- Lower shell of a toy car's controller. Datum: centre of underside, z up, y rearward.
- Cover meets it at z = 15, 90 mm square.
- Four pegs below, at x and y = ±37.5: 4.16 mm heads, 2.9 mm necks, 2.8 mm high. The shell is lowered 5.2 mm forward, then pushed back.
- Learners' pegs of that size attach outside, on a 15 mm grid.
- Processor board: underside z = 3.3, 1 mm thick; 2.2 mm holes at (±33.75, -25.25) and (±28, 22). Rear ports: USB at x = -22 and -5, card at x = 13.
- Four nylon sleeves, 4 mm outside, 2.2 mm bore, 9.5 mm long, stand on the processor board round its holes and end 0.1 mm below the socket board.
- Socket board: underside z = 13.9. Four 2.2 x 9.5 mm screws pass up into the cover at (±13, -37) and (±37.5, 29).
- Loudspeaker, 15 x 11 x 3 mm, glued inside the front wall, centred at z = 13.3.
- 50 N on the cover; indoors; 10,000 a year.

ABS moulds flat and stiff, so a 2 mm wall serves, with 1° draft from the seam. The pegs need more depth than that. The floor is thickened to 3 mm round four keyholes, so the pegs grip fully. A funnel in each keyhole leads its peg into the groove.

Outside, six upright grooves on each side and four in front take learners' pegs. The wall swells inward behind each one. The rear wall has no grooves, which leaves it for the ports. The wide ends of the two rear keyholes break out through its foot, in notches 4.6 mm wide and 3 mm high.

Four posts carry the processor board. Their pins pass through it into the sleeves, which keep it down. Four hollow towers carry the socket board and sink the screw heads, so one set of screws clamps board and cover. Ledges carry the loudspeaker while glue holds it behind slots in the front wall, and tongues at the seam place the cover.

Injection moulding needs two slides, for the side vent and the ports, and a drawn plate for the groove cores.

The part in FreeCAD (millimetres):

```python
"""Controller base."""

import math

import FreeCAD as App
import Part
from FreeCAD import Vector

GRID = 15
GROOVE_D, GROOVE_MOUTH, GROOVE_CENTRE = 4.1, 3, 2.4  # round core, its mouth, depth of its centre
GROOVE_SHALLOW = 3  # for pegs only
PEG_D = 4.16
BOX = 90
BOX_WALL = 2
SEAM = 15
BOX_DRAFT = 1
SIDE_VENT, SIDE_VENT_AT = (6, 2.6), (-30, 4)
BOX_FOOT = 2.5 * GRID
KEYHOLE, KEYHOLE_LEAD = 4.6, 0.8
BOX_GROOVE_L = 10
BOX_SCREWS = [(-13, -37), (13, -37), (-37.5, 29), (37.5, 29)]
SCREW_HOLE = 2.5
SCREW_SEAT = 2.4
IO_Z = 13.9
CPU_T = 1
CPU_Z = 3.3
CPU_POSTS, POST_HOLE = [(-33.75, -25.25), (33.75, -25.25), (-28, 22), (28, 22)], 2.2  # clear of the sockets above
USB_HOST_X = -22
USB_DEVICE_X = -5
CARD_X = 13
CARD_SLIT, CARD_Z = (11.5, 1.4), 0.95  # its middle above the board
SPEAKER, SPEAKER_Z = (15, 3, 11), 13.3
FEET = [(x, y) for x in (-BOX_FOOT, BOX_FOOT) for y in (-BOX_FOOT, BOX_FOOT)]
X, Y, Z = Vector(1, 0, 0), Vector(0, 1, 0), Vector(0, 0, 1)


def seat(origin, z=Z, x=X):
    """The place whose z and x axes point these ways."""
    return App.Placement(origin, App.Rotation(x, z.cross(x), z, "ZXY"))


def centred_box(centre, length, width, height):
    """A box around its middle."""
    return Part.makeBox(length, width, height, centre - Vector(length / 2, width / 2, height / 2))


def tapered_box(length, width, height, taper):
    """A block that stands on the middle of its base and narrows upward by the taper."""
    wires = []
    for z in (0, height):
        inset = z * math.tan(math.radians(taper))
        x, y = length / 2 - inset, width / 2 - inset
        wires.append(Part.makePolygon([Vector(-x, -y, z), Vector(x, -y, z), Vector(x, y, z), Vector(-x, y, z), Vector(-x, -y, z)]))
    return Part.makeLoft(wires, True, True)


def groove(length, depth=GROOVE_SHALLOW):
    """The room of an undercut groove along x, below a face at z = 0."""
    r = GROOVE_D / 2
    top = math.acos(GROOVE_MOUTH / GROOVE_D)
    bottom = -math.asin((depth - GROOVE_CENTRE) / r)
    middle = (top + bottom) / 2

    def at(side, angle):
        return Vector(-length / 2, side * r * math.cos(angle), r * math.sin(angle) - GROOVE_CENTRE)

    mouth = Part.makePolygon([
        at(1, top),
        Vector(-length / 2, GROOVE_MOUTH / 2, 0),
        Vector(-length / 2, -GROOVE_MOUTH / 2, 0),
        at(-1, top),
    ])
    edges = [Part.Arc(at(1, bottom), at(1, middle), at(1, top)).toShape()]
    edges += mouth.Edges
    edges.append(Part.Arc(at(-1, top), at(-1, middle), at(-1, bottom)).toShape())
    edges.append(Part.LineSegment(at(-1, bottom), at(1, bottom)).toShape())
    return Part.Face(Part.Wire(edges)).extrude(X * length)


def rounded_square(half, radius, z):
    s = half - radius
    centres = [Vector(s, s, z), Vector(-s, s, z), Vector(-s, -s, z), Vector(s, -s, z)]

    def at(corner, degrees):
        a = math.radians(degrees)
        return centres[corner % 4] + Vector(radius * math.cos(a), radius * math.sin(a), 0)

    edges = []
    for i in range(4):
        a = 90 * i
        edges.append(Part.Arc(at(i, a), at(i, a + 45), at(i, a + 90)).toShape())
        edges.append(Part.LineSegment(at(i, a + 90), at(i + 1, a + 90)).toShape())
    return Part.Wire(edges)


def box_wall(half, z, height):
    """A drafted square prism that is widest at the seam, which lies at z; height runs from it, up or down."""
    inset = abs(height) * math.tan(math.radians(BOX_DRAFT))
    return Part.makeLoft([rounded_square(half, 1, z), rounded_square(half - inset, 1 - inset, z + height)], True, True)


def box_groove_places():
    """Upright grooves in the lower shell's walls; the rear wall is left for the ports."""
    spots = [(way, k * GRID - BOX_FOOT) for way in (X, X * -1) for k in range(6)]
    spots += [(Y * -1, side * u) for side in (-1, 1) for u in (BOX_FOOT, BOX_FOOT - GRID)]
    return [seat(way * (BOX / 2) + Vector(abs(way.y), abs(way.x), 0) * u + Z * (BOX_GROOVE_L / 2), way, Z) for way, u in spots]


def box_keyholes():
    """A peg comes up through the wide end, and a funnel leads it forward into the groove."""
    end, flare = PEG_D / 2 + 0.1, (KEYHOLE - GROOVE_D) / 2
    lead = end + KEYHOLE_LEAD
    hole = groove(2 * end, GROOVE_CENTRE).transformed(seat(Vector(0, 0, 0), Z * -1, Y).toMatrix())
    # the lower half of the funnel
    profile = Part.Face(Part.makePolygon([
        Vector(0, end, GROOVE_CENTRE),
        Vector(0, lead, GROOVE_CENTRE),
        Vector(KEYHOLE / 2, lead, GROOVE_CENTRE),
        Vector(GROOVE_D / 2, end, GROOVE_CENTRE),
        Vector(0, end, GROOVE_CENTRE),
    ]))
    parts = [profile.revolve(Vector(0, end, GROOVE_CENTRE), Y, 180)]
    for half, z in ((GROOVE_MOUTH / 2, 0), (GROOVE_D / 2, GROOVE_CENTRE)):
        points = [(-half, -end), (half, -end), (half, end), (half + flare, lead), (-half - flare, lead), (-half, end), (-half, -end)]
        outline = Part.makePolygon([Vector(x, y, z) for x, y in points])
        parts.append(Part.Face(outline).extrude(Z * (GROOVE_SHALLOW - z)))
    parts.append(Part.makeBox(KEYHOLE, KEYHOLE, GROOVE_SHALLOW, Vector(-KEYHOLE / 2, lead, 0)))
    hole = hole.multiFuse(parts).removeSplitter()
    return [hole.translated(Vector(x, y, 0)) for x, y in FEET]


def speaker_slots():
    """They cross the seam in the front wall."""
    slots = []
    y, r = -(BOX / 2 - BOX_WALL - 0.2), 0.7
    for x, height in ((-6.4, 5), (-3.2, 6), (0, 7), (3.2, 6), (6.4, 5)):
        top, bottom = 18.7 - r, 18.7 - height + r
        outline = Part.Wire([
            Part.LineSegment(Vector(x + r, y, bottom), Vector(x + r, y, top)).toShape(),
            Part.Arc(Vector(x + r, y, top), Vector(x, y, top + r), Vector(x - r, y, top)).toShape(),
            Part.LineSegment(Vector(x - r, y, top), Vector(x - r, y, bottom)).toShape(),
            Part.Arc(Vector(x - r, y, bottom), Vector(x, y, bottom - r), Vector(x + r, y, bottom)).toShape(),
        ])
        slots.append(Part.Face(outline).extrude(Y * (-2 * BOX_WALL)))
    return slots


def box_windows():
    """Openings in the lower shell: a vent; host port, device port and card slit."""
    board_top = CPU_Z + CPU_T
    vent = centred_box(Vector(BOX / 2, *SIDE_VENT_AT), 6, *SIDE_VENT)
    host = centred_box(Vector(USB_HOST_X, BOX / 2, board_top + 3.6), 15, 6, 7.6)
    device_at = Vector(USB_DEVICE_X, BOX / 2, board_top + 1.9)
    device = centred_box(device_at, 8.2, 6, 4.2)
    grip = centred_box(device_at, 11, 2.2, 8.9)  # the grip of a USB mini-B plug, 10.6 x 8.5, sinks in
    card = centred_box(Vector(CARD_X, BOX / 2, board_top + CARD_Z), CARD_SLIT[0], 6, CARD_SLIT[1])
    # a dish guides the card and takes a fingernail
    dish = tapered_box(*CARD_SLIT, 1.2, -55)
    dish = dish.transformed(seat(Vector(CARD_X, BOX / 2 - 1.1, board_top + CARD_Z), Y, X).toMatrix())
    return [vent, host, device, grip, card, dish]


def box_screw_wells():
    return [Part.makeCone(2.55, 2.35, IO_Z - SCREW_SEAT, Vector(x, y, 0)) for x, y in BOX_SCREWS]


half, inner = BOX / 2, BOX / 2 - BOX_WALL
base = box_wall(half, SEAM, -SEAM).cut(box_wall(inner, SEAM, BOX_WALL - SEAM))

# tongues that place the cover
additions = [
    Part.makeBox(0.9, 60, 1.2, Vector(-inner - 0.9, -30, SEAM)),
    Part.makeBox(0.9, 60, 1.2, Vector(inner, -30, SEAM)),
    Part.makeBox(60, 0.9, 1.2, Vector(-30, inner, SEAM)),
]
for place in box_groove_places():  # the wall swells behind each groove
    centre = place.multVec(Vector(0, 0, -2.7))
    way = place.Rotation.multVec(Z)
    length, width = (2.8, 6.2) if abs(way.x) > 0.5 else (6.2, 2.8)
    swell = tapered_box(length, width, BOX_GROOVE_L + 1.2 - BOX_WALL, BOX_DRAFT)
    additions.append(swell.translated(Vector(centre.x, centre.y, BOX_WALL)))
for x, y in FEET:
    additions.append(Part.makeBox(7, 7, GROOVE_SHALLOW - BOX_WALL, Vector(x - 3.5, y - 3.5, BOX_WALL)))
for x, y in BOX_SCREWS:
    additions.append(Part.makeCone(3.7, 3.5, IO_Z - BOX_WALL, Vector(x, y, BOX_WALL)))
for x, y in CPU_POSTS:
    additions.append(Part.makeCylinder(2, CPU_Z - BOX_WALL, Vector(x, y, BOX_WALL)))
    additions.append(Part.makeCone(POST_HOLE / 2 - 0.05, POST_HOLE / 2 - 0.15, CPU_Z + CPU_T + 4 - BOX_WALL, Vector(x, y, BOX_WALL)))
for x in (-5, 5):  # ledges under the loudspeaker
    ledge = tapered_box(1.4, 3.4, SPEAKER_Z - SPEAKER[2] / 2 - BOX_WALL, BOX_DRAFT)
    additions.append(ledge.translated(Vector(x, -inner + 1, BOX_WALL)))
base = base.multiFuse(additions).removeSplitter()

base = base.cut([groove(BOX_GROOVE_L).transformed(place.toMatrix()) for place in box_groove_places()])
for openings in (box_keyholes(), box_screw_wells(), speaker_slots(), box_windows()):
    base = base.cut(openings)
base = base.cut([Part.makeCylinder(SCREW_HOLE / 2, IO_Z, Vector(x, y, 0)) for x, y in BOX_SCREWS])

result = base.removeSplitter()
Part.show(result)
```
